- Closes a steel drawer of battery blocks, carries two catches and presses the blocks down through 12 mm foam pads (about 50 N in all).
- Datum: x from the centreline, y from the rear wall's outer face, z from the drawer's underside.
- Drawer: 216 wide, side walls 1 thick with tops at z 68.5, front wall's inner face at y 507.
- End walls: the front one rises to z 83. The rear one, 1 thick, carries the cover; from the centreline out, its top edge is at z 71.5 as far as x 14, 72.5 to x 27.5, 81 to x 72, 80 to x 94 and 71.5 beyond.
- Threads: M4 in the rear wall at x ±85, z 76 and x 0, z 67.5; M3 at x 0, y 500.5, in a standoff 4.2 across, whose end is the seat at z 72.5. The front wall has 4 mm holes at x ±85, z 75.
- Block tops at z 71.25, at most 1 higher.
- Bay guides cover the outer 10 mm each side from z 74.5; entry edge at z 84.
- Catches at x ±56: tooth 18.6 x 30.6 at y 171, thumb pad at y 204, 4 mm rivets at y 111 and 235 with heads 1.2 high. They need 8.5 mm above the blocks and can pass on 150 N.
- Gas must escape; no 12 mm finger may enter.
- 4,000 a year.

The cover must be low at its edges for the guides and high over the catches, so it is a stepped sheet: 1 mm galvanised steel, punched on a turret press and folded. That suits 4,000 a year without a large die.

Two lands at z 82 leave 9.75 mm above the blocks and squeeze the foam by 19%. The edges and the middle channel lie at z 73.5. That clears the guides by 1 mm, and the channel's underside meets the M3 seat.

Dimples 2 mm deep sink the rivet heads below the lands. The windows are 20 x 32 mm, 0.7 mm clear of each tooth all round, and 26 mm holes admit the thumbs.

Three rear tabs hang outside the wall, with slots 5.5 x 4.6 mm that give the M4 screws play. Two front tabs hang inside and take clinch nuts, since the wall there has plain holes. The vents are 6.4 mm, well under a finger.

The model, in CadQuery:

```python
"""Cover."""

import cadquery as cq

W = 216
L = 508
T, R = 1, 0.8  # sheet and inner bend radius
BEND = R + T
SIDE_H = 68.5
LAND_Z, CHANNEL_Z = 82, 73.5
CHANNEL_X, LAND_X = 25.5, 96
SKIRT_X, SKIRT_Z = W / 2, SIDE_H + 0.5  # the skirts end flush over the side walls and leave the whole width to the blocks
COVER_END = L - T - BEND
TAB_W, TAB_H, TAB_X = 16, 9.5, 86
NICK_L, NICK_W = 7, 1.2  # reliefs beside the middle rear tab
SCREW_X, SCREW_DROP, FRONT_DROP = 85, 6, 7
SCREW_SLOT = (5.5, 4.6)
FRONT_TAB_H = 12
CLINCH_HOLE = 4.2  # for self-clinching M3 nuts
REAR_SCREWS = [(-SCREW_X, LAND_Z - SCREW_DROP), (0, CHANNEL_Z - SCREW_DROP), (SCREW_X, LAND_Z - SCREW_DROP)]
FRONT_SCREWS = [(s * SCREW_X, LAND_Z - FRONT_DROP) for s in (-1, 1)]
BRACKET_REACH = 6.5
TOP_SCREW_Y = L - T - BRACKET_REACH
TOP_HOLE = 3.4  # ISO 273 medium, which leaves the cover a seat on the standoff's end
VENT_D, VENT_PITCH = 6.4, 8
CATCH_X, PAD_Y, PAD_HOLE = 56, 204, 26
WINDOW_W, WINDOW_L, WINDOW_Y = 20, 32, 171
DIMPLE_YS, DIMPLE_D, DIMPLE_H = (111, 235), 14, 2
DIMPLES = [(s * CATCH_X, y) for s in (-1, 1) for y in DIMPLE_YS]
NIB_X, NIB_YS, NIB_W, NIB_L, NIB_RISE = 85.5, (47, 259, 471), 7.5, 6, 12
RIVET_HOLE = 4.1
REAR_WALL = cq.Plane.named("XZ")  # outer face, normal outward
FRONT_WALL = cq.Plane.named("XZ", (0, L - T, 0))  # inner face, normal inward


def staggered(u, v, count, rows):
    """Vent centres: rows of count and count - 1 holes in turn."""
    return [(u + (i + j % 2 / 2) * VENT_PITCH, v + j * VENT_PITCH) for j in range(rows) for i in range(count - j % 2)]


COVER_VENTS = [(s * x, y) for s in (-1, 1) for start, count in ((13, 10), (278, 13))
               for y, x in staggered(start, CATCH_X - 2 * VENT_PITCH, count, 5)]
COVER_NICKS = [(s * (TAB_W + NICK_W) / 2, BEND - NICK_L / 2) for s in (-1, 1)]


def folded(sketch, *corners, t=T, r=R):
    """Section of folded sheet along the corners of its middle line."""
    points = [cq.Vector(*corner) for corner in corners]
    last = len(points) - 2
    there, back = [], []
    for i, (a, b) in enumerate(zip(points, points[1:])):
        along = (b - a).normalized()
        side = cq.Vector(-along.y, along.x) * (t / 2)
        start = a + along * (r + t / 2) if i > 0 else a
        end = b - along * (r + t / 2) if i < last else b
        there.append((start + side, end + side))
        back.append((end - side, start - side))
    first = back[0][1]
    sketch = sketch.moveTo(first.x, first.y)
    for face in (there, back[::-1]):
        for i, (start, end) in enumerate(face):
            if i:
                sketch = sketch.tangentArcPoint((start.x, start.y), relative=False)
            else:
                sketch = sketch.lineTo(start.x, start.y)
            sketch = sketch.lineTo(end.x, end.y)
    return sketch.close()


def boss(diameter, height):
    """A round emboss on a patch of sheet under z = 0: a flat top, and blended walls at 45 degrees."""
    top = diameter / 2
    foot = top + height
    return (
        cq.Workplane("XZ")
        .polyline([(0, -T), (foot + T, -T), (foot + T, 0), (foot, 0), (top, height), (0, height)])
        .close()
        .revolve(360, (0, 0, 0), (0, 1, 0))
        .edges("%CIRCLE")
        .filter(lambda e: e.radius() < foot + T / 2)
        .fillet(T / 2)
    )


def lance(width, length, rise):
    """Opening and tab of a lance whose root lies on the x axis, in the sheet's middle plane."""
    opening = cq.Workplane("XY").box(width, length, T, centered=(True, False, True))
    root = cq.Workplane("YZ").circle(T / 2).extrude(width / 2, both=True)
    tab = opening.rotate((0, 0, 0), (1, 0, 0), rise).union(root)
    return opening, tab


m = T / 2
low, high = CHANNEL_Z - m, LAND_Z - m
half = [(CHANNEL_X + m, low), (CHANNEL_X + m, high), (LAND_X - m, high), (LAND_X - m, low), (SKIRT_X - m, low), (SKIRT_X - m, SKIRT_Z)]
cover = folded(
    cq.Workplane("XZ", origin=(0, R, 0)), *[(-x, z) for x, z in reversed(half)], *half
).extrude(R - COVER_END)

# three tabs outside the rear wall, two inside the front wall
for x, z in ((-TAB_X, high), (0, low), (TAB_X, high)):
    tabs = folded(cq.Workplane("YZ", origin=(x, 0, 0)), (BEND, z), (-m, z), (-m, z + m - TAB_H))
    if x:
        tabs = folded(tabs, (COVER_END - T, z), (L - T - m, z), (L - T - m, z + m - FRONT_TAB_H))
    cover = cover.union(tabs.extrude(TAB_W / 2, both=True))
cover = cover.cut(cq.Workplane(FRONT_WALL).pushPoints(FRONT_SCREWS).circle(CLINCH_HOLE / 2).extrude(T))
cover = cover.cut(cq.Workplane(REAR_WALL).pushPoints(REAR_SCREWS).slot2D(*SCREW_SLOT).extrude(T))

# dimples that sink the rivet heads
dimple = boss(DIMPLE_D, DIMPLE_H).rotate((0, 0, 0), (1, 0, 0), 180)
for x, y in DIMPLES:
    cover = cover.union(dimple.translate((x, y, LAND_Z - T))).cut(dimple.translate((x, y, LAND_Z)))

# lanced nibs along the edges
opening, tab = lance(NIB_W, NIB_L, -NIB_RISE)
for s in (-1, 1):
    for y in NIB_YS:
        root = (s * (NIB_X - NIB_L / 2), y, high)
        cover = cover.cut(opening.rotate((0, 0, 0), (0, 0, 1), -90 * s).translate(root))
        cover = cover.union(tab.rotate((0, 0, 0), (0, 0, 1), -90 * s).translate(root))

# vents, rivet holes and the openings for the catches
land_openings = (
    cq.Workplane("XY", origin=(0, 0, LAND_Z))
    .pushPoints(COVER_VENTS)
    .circle(VENT_D / 2)
    .pushPoints(DIMPLES)
    .circle(RIVET_HOLE / 2)
    .pushPoints([(-CATCH_X, PAD_Y), (CATCH_X, PAD_Y)])
    .circle(PAD_HOLE / 2)
    .pushPoints([(-CATCH_X, WINDOW_Y), (CATCH_X, WINDOW_Y)])
    .rect(WINDOW_W, WINDOW_L)
    .extrude(-T - DIMPLE_H)
)
channel_openings = (
    cq.Workplane("XY", origin=(0, 0, CHANNEL_Z))
    .pushPoints([(0, TOP_SCREW_Y)])
    .circle(TOP_HOLE / 2)
    .pushPoints(COVER_NICKS)
    .rect(NICK_W, NICK_L)
    .extrude(-T - DIMPLE_H)
)
cover = cover.cut(land_openings).cut(channel_openings)

result = cover
```
